- **Job:** carry a drone motor's rotor and hold its propeller. The rotor must lift off by hand once one screw below is out.
- **Datum:** arm's top face, heights in mm.
- **Bearings:** 5 bore, at 2 to 7 and 20 to 25. The inner rings are 6.9 across.
- **Rotor cap:** 5.00 bore, at 28 to 33, fixed to the shaft for good.
- **Propeller:** 5.0 bore, at 33 to 44, centred by the shaft and clamped by an M5 lock nut 7.1 high.
- **Below:** an M3 × 5 screw with a 0.5 washer squeezes a 1 mm O-ring against the lower bearing.
- **Loads:** 25 N upward thrust at 12,900 rpm. The cap drives the propeller directly.
- **Number:** 4,000 a year, used outdoors.

One ground diameter does most of the work. At 4.992 mm the shaft slides in both bearings, which lets the rotor lift off, and the same size centres the propeller above.

The cap's seat is larger: 5.03 mm, a 0.03 mm press. A 6.8 mm collar from 25 to 28 mm stands on the upper bearing's inner ring, clear of its shield, and takes the clamping force of the propeller nut.

The M5 thread starts at 42 mm, 2 mm inside the propeller, so the nut clamps before it runs out of thread. It ends at 52 mm, above the nut.

The foot stops 0.8 mm below the lower bearing, so the washer squeezes the O-ring by 0.2 mm. The M3 thread is 6 mm deep for a screw that enters 4.5 mm.

Stainless 420 hardens for the seats and resists damp. It is turned with stock, hardened, then ground.

CAD program (OpenSCAD, mm):

```openscad
// Motor shaft. The collar stands on the upper bearing and carries the cap; the ground shank above it centres the propeller. M5 at the top, M3 in the foot.

$fn = 96;

M3 = 3;
M3_CORE = 2.5;
SHAFT_D = 5;
BEARING_W = 5;
BEARING_Z = [2, 20];
TUBE_TOP = BEARING_Z[1] + BEARING_W;
CAP_UNDER = 28;
PROP_SEAT = 33;
COLLAR_D = 6.8;
SHAFT_FOOT = 1.2;
SHAFT_TOP = 52;
THREAD_Z = 42;
SHAFT_THREAD = 6;
SHAFT_DRILL = 8.5;
PRESS = 0.03;
EDGE = 0.3;
JOURNAL_PLAY = 0.008;  // 5 g5: the shaft slides in both bearings, so the bell lifts off and the O-ring sets their preload
CENTRE_D = 2;

JOURNAL_D = SHAFT_D - JOURNAL_PLAY;
CAP_SEAT_D = SHAFT_D + PRESS;

r = SHAFT_D / 2;
journal = JOURNAL_D / 2;
seat = CAP_SEAT_D / 2;
collar = COLLAR_D / 2;

// Half section of an M3 hole from z = 0 upward, starting at the drill's point.
function blind_thread(thread, drill) = [
    [0, drill + M3_CORE / 2 / tan(59)],
    [M3_CORE / 2, drill],
    [M3_CORE / 2, thread],
    [M3 / 2, thread],
    [M3 / 2, 0]
];

hole = [for (p = blind_thread(SHAFT_THREAD, SHAFT_DRILL)) [p[0], SHAFT_FOOT + p[1]]];
side = [
    [journal - EDGE, SHAFT_FOOT],
    [journal, SHAFT_FOOT + EDGE],
    [journal, TUBE_TOP],
    [collar, TUBE_TOP],
    [collar, CAP_UNDER],
    [seat, CAP_UNDER],
    [seat, PROP_SEAT],
    [journal, PROP_SEAT + EDGE],
    [journal, THREAD_Z - EDGE],
    [r, THREAD_Z],
    [r, SHAFT_TOP - 0.6],
    [r - 0.6, SHAFT_TOP],
    [CENTRE_D / 2, SHAFT_TOP],
    [0, SHAFT_TOP - CENTRE_D / 2 / tan(30)]
];

module shaft() {
    rotate_extrude()
        polygon(concat(hole, side));
}

shaft();
```
